- A threaded port on a robot's spray bar; four take nozzles and one takes the supply hose's fitting.
- Bar: aluminium 6061 tube, 25 mm outside with a 2 mm wall, with an 18 mm radial hole for each port.
- Nozzles and fitting: G1/4 male thread, 8 mm long, with a sealing ring that needs a flat face round the thread.
- Water at up to 6 bar, which must still flow along the bar past each port.
- Nozzles are changed in service; the port itself is permanent.
- Outdoors.
- 1000 a year.

A 2 mm tube wall holds barely one and a half turns of G1/4 and offers no flat face for a seal. A turned boss of 6061, welded in, provides both.

The body is 17.8 mm across for the 18 mm hole, which leaves 2.3 mm of wall outside the thread. A 20 mm collar, 2 mm high, rests on the tube's crown. It sets the depth for welding and gives the sealing ring its flat seat.

The curve of the tube decides how far the boss goes in. At the sides of an 18 mm hole, the inside of the wall lies 7.1 mm below the crown. A depth of 9 mm carries the boss past the wall all round. It still leaves 14 mm of the 21 mm bore open beneath it for water to pass.

The through thread is 11 mm long, so an 8 mm fitting tightens on its seal before it runs out of thread.

The part in CadQuery (millimetres):

```python
"""Port boss. Welded into the spray bar, and tapped G1/4; z = 0 is the tube's crown."""

import cadquery as cq

EDGE = 0.5  # lead-in on turned corners
BOSS_D, BOSS_IN, BOSS_COLLAR_D, BOSS_COLLAR_T = 18, 9, 20, 2  # welded ports of the spray bar
G_QUARTER = 13.157

boss = (
    cq.Workplane("XY")
    .circle(BOSS_COLLAR_D / 2)
    .extrude(BOSS_COLLAR_T)
    .faces(">Z")
    .edges()
    .chamfer(EDGE)
    .faces("<Z")
    .workplane()
    .circle((BOSS_D - 0.2) / 2)
    .extrude(BOSS_IN)
    .faces("<Z")
    .edges()
    .chamfer(EDGE)
    .faces("<Z")
    .workplane()
    .hole(G_QUARTER)
)

result = boss
```
